Two cable trunks pass through the turning column of a robot. They are held once below and once above it, so that the column's 170 degrees each way twist them only in between. This part is the half next to the casting at each holding point; a matching cap closes it.

- Mounting face: flat casting with two M6 threads 50 mm apart.
- Trunk axes: parallel, both 46 mm above that face, square to the line of the threads.
- Measured along that line from the midpoint of the threads: the 18 mm trunk at +7 mm, the 10 mm trunk at −11 mm.
- The trunks must neither turn nor creep, and their jackets must not be cut.
- A finished harness, with its plugs on, must go in and come out.
- Needed: 800 a year.

Plugged cables can't be threaded through holes, so the block ends at the trunks' axes, 46 mm up, and carries only half of each seat. The cap brings the other half.

The seats are 17.5 and 9.5 mm across, 0.5 mm less than the trunks, so closing the cap pinches them. Acetal is softer on the jackets than metal. It is milled from plate to 66 x 46 mm and is 14 mm long along the cables.

Even in acetal, square edges could cut the jackets: they would press 0.25 mm into them, and at the seats' ends the trunks twist with every turn of the column. All edges of both seats are therefore rounded by 1 mm, which brings them 0.75 mm clear of the trunks at the ends; 12 of the 14 mm keep the full pinch. The rest of the top face's rim is rounded with them, so that no sharp corner stands where they meet. The cap's designer is asked to round all edges of its seats by 1 mm too.

Both screws pass the whole block in 6.6 mm holes, so the same two M6 hold cap, saddle and casting together. On the top face the rounded edges leave 5 mm flat between each hole and the nearer seat, the same on both sides, and 2.6 mm between the seats. The deep holes are drilled in a jig, because they have to meet threads 46 mm away.

The part in build123d (millimetres):

```python
"""Trunk saddle."""

import math
from functools import cache
from typing import NamedTuple
from build123d import *

class Arcs(list):
    """An outline wrapped counter-clockwise round circles (x, y, r); a negative r is a hollow. Other outlines are corners (x, y, r)."""


class Holes(NamedTuple):
    """Drilled holes, tapped to that depth if they have a pitch. The plane's z points out of the metal."""
    plane: Plane
    spots: list
    d: float
    depth: float
    pitch: float = 0
    flat: bool = False


def facing(normal, across):
    """Gives a function that makes planes with this normal, through a point."""
    return lambda x=0, y=0, z=0: Plane((x, y, z), x_dir=across, z_dir=normal)


top = facing((0, 0, 1), (1, 0, 0))
front = facing((1, 0, 0), (0, 1, 0))


def polar(r, angle, about=(0, 0)):
    return about[0] + r * math.cos(math.radians(angle)), about[1] + r * math.sin(math.radians(angle))


DRILL_POINT = 140
CLEARANCE = {3: 3.4, 4: 4.5, 5: 5.5, 6: 6.6, 8: 9, 10: 11, 14: 15.5}  # ISO 273, medium
TRUNKS, CABLE_PINCH = [(18, 7), (10, -11)], 0.5  # power and signal trunk: diameter, place in their clamps; by which each seat is smaller than its trunk
TRUNK_CLAMP = (14, 66)
SADDLE_HEIGHT = 46
SEAT_EDGE = 1  # radius of the seats' edges, which would cut the trunks' jackets if they were square
CLAMP_SPOTS = [(0, -25), (0, 25)]


def arcs(shape, inset=0, least=0):
    """The turns of an outline that is moved inward by inset, each as (start, middle, end, signed radius)."""
    if not isinstance(shape, Arcs) and sum(a[0] * b[1] - b[0] * a[1] for a, b in zip(shape, [*shape[1:], shape[0]])) < 0:
        shape = shape[::-1]
    outward = []
    for (x0, y0, r0), (x1, y1, r1) in zip(shape, [*shape[1:], shape[0]]):
        lean = (r0 - r1) / math.hypot(x1 - x0, y1 - y0) if isinstance(shape, Arcs) else 0
        outward.append(math.degrees(math.atan2(y1 - y0, x1 - x0) - math.acos(lean if abs(lean) < 1 - 1e-9 else round(lean))))
    turns = []
    for (x, y, r), before, after in zip(shape, [outward[-1], *outward], outward):
        if isinstance(shape, Arcs):
            centre, radius, sweep = (x, y), r - inset, (after - before) % math.copysign(360, r)
        else:
            sweep = (after - before + 180) % 360 - 180
            way = math.copysign(1, sweep)
            radius = way * max(r - way * inset, least) if r else 0
            centre = polar(-(inset + radius) / math.cos(math.radians(sweep / 2)), before + sweep / 2, (x, y))
        turns.append((*(polar(radius, before + sweep * part, centre) for part in (0, 0.5, 1)), radius))
    return turns


def outline(shape, plane=Plane.XY, inset=0):
    """The sketch of an outline on a plane."""
    turns, edges = arcs(shape, inset, 0.5), []
    for (start, middle, end, radius), following in zip(turns, [*turns[1:], turns[0]]):
        if radius:
            edges.append(Edge.make_three_point_arc(start, middle, end))
        if math.dist(end, following[0]) > 1e-5:
            edges.append(Edge.make_line(end, following[0]))
    return plane.location * Face(Wire(edges))


def spun(profile, r=0):
    """The solid of a closed profile (diameter, z) turned about z, with its corners rounded."""
    with BuildPart() as part:
        revolve(outline([(d / 2, z, r if d else 0) for d, z in profile], Plane.XZ), Axis.Z)
    return part.part


def drilled(holes):
    """Diameter and depth of the drill; under a thread it leaves room for the tap's lead."""
    return (round(holes.d - holes.pitch + 0.01, 1), holes.depth + 2 * holes.pitch) if holes.pitch else (holes.d, holes.depth)


def drill(*sets):
    for holes in sets:
        d, depth = drilled(holes)
        thread = [(holes.d, 0), (holes.d, -holes.depth), (d, -holes.depth)] if holes.pitch else [(d, 0)]
        tool = spun([(0, 0), *thread, (d, -depth), (0, -depth - (0 if holes.flat else d / 2 / math.tan(math.radians(DRILL_POINT / 2))))])
        add([holes.plane.location * Pos(*spot) * tool for spot in holes.spots], mode=Mode.SUBTRACT)


def clamp_bores(z):
    return {f"seat {d}": Holes(front(TRUNK_CLAMP[0] / 2, y, z), [(0, 0)], d - CABLE_PINCH, TRUNK_CLAMP[0] + 0.5, flat=True) for d, y in TRUNKS}


def clamp_holes(height):
    return Holes(top(z=height), CLAMP_SPOTS, CLEARANCE[6], height + 0.5)


@cache
def make_trunk_saddle():
    with BuildPart() as part:
        Box(*TRUNK_CLAMP, SADDLE_HEIGHT, align=(Align.CENTER, Align.CENTER, Align.MIN))
        drill(*clamp_bores(SADDLE_HEIGHT).values())
        fillet([*part.edges().group_by(Axis.Z)[-1], *part.edges().filter_by(GeomType.CIRCLE)], SEAT_EDGE)  # the rim of the top face, and the seats' ends
        drill(clamp_holes(SADDLE_HEIGHT))
    return part.part


result = make_trunk_saddle()
```
